A toy's body is held on its spinning belly by a sprung catch; this part is the front half of it. Datum: the spin axis, heights from the ground, y to the rear, mm.

It slides in y on a floor at height 55, between walls 10.8 apart. Lips with their undersides at 56.35 overhang by 1.3 from each wall, at y −17.4 to −14.4 and 13.4 to 16.4. The floor's front edge is at y −18.65. The belly has a tab in front of y −17.6 with a barb 4.4 wide: underside at 46.8, reaching from y −19 to −20.1. Our part must hold it from below and let go after moving 1.4 forward. The body's inner wall is at radius 22.8 up to about height 48, and lies farther out above. Two ledges on it, at height 55.1 to 56.1, one before each rail, stop our part when its front is at y −22.4.

A coil spring, Ø4, pushes it back; its axis is at height 57.1, and it reaches from y 6.3 to 16.3. A lever pushes forward at height 64, y 18.1, with up to 30 N. 200,000 a year.

The barb is in front and below, and the lever at the back and above, so the part is a long frame. Two rails, 4 mm high, run from one to the other and ride on four feet, 1.2 mm thick, under the lips with 0.15 mm to spare.

In front, a stirrup reaches down past the floor's edge. Its opening is 5 mm wide for the 4.4 mm barb. The bar at the bottom lies 0.6 mm below the barb and overlaps it by 0.8 mm, so a 1.4 mm stroke clears it by 0.6. The bar's lower inner edge is a ramp of 24°, so the barb pushes it aside on the way in.

At the back stands an upright with a pip that centres the spring. The lever's 30 N acts 5 mm above the rails: 150 N mm on about 7.5 × 1.8 mm, or 37 MPa. Acetal takes about 65 and slides without grease. It is injection moulded.

The part in build123d (millimetres):

```python
"""Latch slider. Two rails on four feet, with a stirrup for the belly's front tab and an upright for the spring and the lever"""

import math
from build123d import *

WALL = 1.2
CORE_DRAFT = 0.6
PLAY = 0.2
ROOM = 0.3  # between moulded faces that several tolerances lie between
FORE = (0, -1, 0)
SIDES = (1, -1)
FLOOR_Z = 53.8
FLOOR_TOP = FLOOR_Z + WALL
LATCH_Y = 20
LATCH_W = 7.4
LATCH_T = 1.4
RAMP = 24
LATCH_FOOT = 45
BAR_TOP = 46.2
TRUNNION_D = 2.4
KNUCKLE_Y = 0.9
KNUCKLE_Z = 64
KNUCKLE_R = 1
RAIL_H, SLIDER_X, SLIDER_FEET, UPRIGHT_T = 4, 5.3, [(-17.3, -13.4), (13.4, 17.3)], 1.8
SPRING_Z = 57.1
PIP_D = 2.8
PIP_L = 1.2
LATCH_Z = FLOOR_Z + (TRUNNION_D + PLAY) / 2
KNUCKLE_ARM = KNUCKLE_Z - LATCH_Z
SLIDER_FRONT, SLIDER_BACK = LATCH_Y + LATCH_T / 2 + ROOM, LATCH_Y - KNUCKLE_Y - KNUCKLE_R
SPRING_TOP = SLIDER_BACK - UPRIGHT_T
BARB_W = 4.4
STIRRUP_X, STIRRUP_RAMP = BARB_W / 2 + ROOM, (BAR_TOP - LATCH_FOOT) * math.tan(math.radians(RAMP))


def tan(degrees):
    return math.tan(math.radians(degrees))


def oblong(u0, u1, v0, v1, plane, r=0):
    with BuildSketch(plane) as sketch, Locations(((u0 + u1) / 2, (v0 + v1) / 2)):
        RectangleRounded(abs(u1 - u0), abs(v1 - v0), r) if r else Rectangle(abs(u1 - u0), abs(v1 - v0))
    return sketch.sketch


def level(z):
    return Plane.XY.offset(z)


def peg(at, way, d, length, draft=0.0, lead=0.0, ball=False):
    """A round pin, or the core of a hole: d across at its root, narrowing by the draft, chamfered or domed at its tip."""
    r = d / 2 - length * tan(draft)
    with BuildPart() as pin:
        with BuildSketch(Plane.XZ):
            with BuildLine():
                short = r if ball else lead
                Polyline((0, length), (0, 0), (d / 2, 0), (r, length - short))
                if ball:
                    RadiusArc((r, length - r), (0, length), -r)
                else:
                    Polyline((r, length - lead), *([(r - lead, length)] if lead else []), (0, length))
            make_face()
        revolve(axis=Axis.Z)
    return Plane(at, z_dir=way) * pin.part


def stirrup_gap():
    """The room between the legs of the slider's stirrup."""
    return Solid.extrude_taper(oblong(-STIRRUP_X, STIRRUP_X, 0.2 + LATCH_T / 2 - LATCH_Y, -SLIDER_FRONT - 2, level(BAR_TOP)).face(), (0, 0, 15), -0.5)


def pip(y, way):
    """It centres an end of the spring."""
    return peg((0, y, SPRING_Z), way, PIP_D, PIP_L, lead=0.4)


y, half, base = LATCH_Y - LATCH_T / 2, LATCH_W / 2, level(FLOOR_TOP)
with BuildPart() as part:
    for s in SIDES:
        extrude(oblong(s * (half - WALL), s * (half + 0.05), -SLIDER_FRONT, SLIDER_BACK, base), RAIL_H, taper=CORE_DRAFT)
        for near, far in SLIDER_FEET:
            extrude(oblong(s * (half - 0.5), s * SLIDER_X, near, far, base), WALL)
    extrude(oblong(-half, half, 0.3 - y, 0.3 + WALL - y, base), RAIL_H - 1)
    lean = KNUCKLE_ARM * tan(0.5)
    extrude(oblong(-half - 0.1, half + 0.1, SPRING_TOP - 0.02, SLIDER_BACK + lean, base), KNUCKLE_Z + WALL - FLOOR_TOP, taper=0.5)
    add(pip(SPRING_TOP + 0.05, FORE))
    rows = [(LATCH_FOOT, half, y + STIRRUP_RAMP, y + LATCH_T), (BAR_TOP, half + 0.1, y, y + LATCH_T + 0.02), (FLOOR_TOP, half + 0.9, y - 0.2, SLIDER_FRONT)]
    loft([oblong(-w, w, -a, -b, level(z)) for z, w, a, b in rows], ruled=True)
    add(stirrup_gap(), mode=Mode.SUBTRACT)

result = part.part
```
